A toy's right arm hangs outside its body and is lifted by a cam lever inside. The shaft between them is yours. Depths in mm run inward from the flank's outer face; minus is outside.

- Arm plate: 0.25 thick, inner face at -1.35. It must not turn on the shaft.
- Bush: bore 2.3, from -0.3 to 4.7.
- Nylon lever: hub 4 across, from 4.8 to 10.4, added last from inside. It must keep its angle to the arm.
- Frame plate: 1.7 hole, from 12.85 to 13.25. The flank with arm and lever is pushed on blind, so the shaft has to find this hole.

The arm swings 10° twice a second. If a hand forces it down, the lever's end pushes back with about 0.6 N at 9.9 from the axis. Oil once, indoors. Yearly need: 50,000.

All sizes step down from the arm inward, so the shaft can be headed from C10C wire, and bush and lever slide on from the inner end. It is zinc plated.

The arm sits on a 1.6 mm square against a 3.2 mm collar, and the end is riveted over it. The collar stops 0.1 mm short of the bush. The 2.2 mm journal then runs in the 2.3 mm bore.

At 4.8 mm the shaft drops to 2 mm with a flat 0.8 mm from the axis. The lever presses on this knurled seat, and the flat fixes its angle to the arm. Its hub stands 0.1 mm from the bush, so lever and collar hold the shaft with 0.2 mm of end float. The torque is only 0.6 × 9.9 = 6 N mm.

The last step is a 1.5 mm pilot with a 0.5 mm chamfer, which finds the frame's hole and runs 1 mm past the plate.

The model, in FreeCAD:

```python
"""Shoulder shaft. Z runs inward from the arm, and Z = 0 is the middle of the toy's body; the flank's outer face is Z = -19.25. The arm is riveted on a square, the lever sits on a knurled seat with a flat, and the pointed pilot runs in the clockwork's frame."""

import math
import FreeCAD as App
import Part
from FreeCAD import Vector

TIN = 0.2
TORSO_W = 38.5
FRAME_T = 0.4
FRAME_IN = 6
FLOAT = 0.1
FRAME_OUT = FRAME_IN + FRAME_T
SHAFT_D = 1.5
GEAR_SEAT_D = 2
GEAR_FLAT = 0.8
PIVOT_OUT = 0.5
ECCENTRIC_W = 0.7
FLANGE_T = 0.9
BOSS_L = 0.6
ECCENTRIC_X = FRAME_OUT + 0.15
CRANK_END_X = ECCENTRIC_X + ECCENTRIC_W + FLANGE_T + BOSS_L
SNAIL_W = 2.4
SNAIL_X = -CRANK_END_X - SNAIL_W
LEVER_T = 2.2
LEVER_X = SNAIL_X + (SNAIL_W - LEVER_T) / 2
SHOULDER_D, SHOULDER_COLLAR_D, SHOULDER_SQUARE, SHOULDER_HEAD, SHOULDER_POINT = 2.2, 3.2, 1.6, (2.6, 0.4), 0.5
ARM_PLATE_T = 0.25
SEAT_H = 1
RIGHT_ARM_X = -19.6
BUSH_L = 4.5
BUSH_RIM = (4.2, 0.3)
LEVER_SEAT_X = TIN + BUSH_L + FLOAT - TORSO_W / 2


def flatted(diameter, flat, low, top):
    """A round with a flat toward +Y."""
    waste = Part.makeBox(diameter, diameter, top - low, Vector(-diameter / 2, flat, low))
    return upright(diameter, low, top).cut(waste)


def upright(diameter, low, top):
    """A round step of a shaft or hub, along Z."""
    return Part.makeCylinder(diameter / 2, top - low, Vector(0, 0, low))


def rounded_square(side, radius, low, top):
    """A square step with rounded corners, along Z."""
    block = Part.makeBox(side, side, top - low, Vector(-side / 2, -side / 2, low))
    corners = [e for e in block.Edges if abs(e.Vertexes[0].Z - e.Vertexes[-1].Z) > 1e-4]
    return block.makeFillet(radius, corners)


def shoulder_steps():
    """The Z of the arm's seat, the collar's back, the pilot's root and its point."""
    return RIGHT_ARM_X - SEAT_H, -TORSO_W / 2 - BUSH_RIM[1] - FLOAT, LEVER_X + LEVER_T + 0.3, -FRAME_IN + 2 * PIVOT_OUT


staked = True

seat, collar, root, end = shoulder_steps()
pilot = upright(SHAFT_D, root, end)
pilot = pilot.makeChamfer(SHOULDER_POINT, [e for e in pilot.Edges if abs(e.CenterOfMass.z - end) < 1e-4])
steps = [
    upright(SHOULDER_COLLAR_D, seat, collar),
    upright(SHOULDER_D, collar, LEVER_SEAT_X),
    flatted(GEAR_SEAT_D, GEAR_FLAT, LEVER_SEAT_X, root),
]
if staked:
    steps.append(rounded_square(SHOULDER_SQUARE, 0.15, seat - ARM_PLATE_T, seat))
    steps.append(upright(SHOULDER_HEAD[0], seat - ARM_PLATE_T - SHOULDER_HEAD[1], seat - ARM_PLATE_T))
else:
    rivet = math.pi / 4 * SHOULDER_HEAD[0] ** 2 * SHOULDER_HEAD[1] / SHOULDER_SQUARE ** 2
    steps.append(rounded_square(SHOULDER_SQUARE, 0.15, seat - ARM_PLATE_T - rivet, seat))

result = pilot.multiFuse(steps).removeSplitter()
Part.show(result)
```
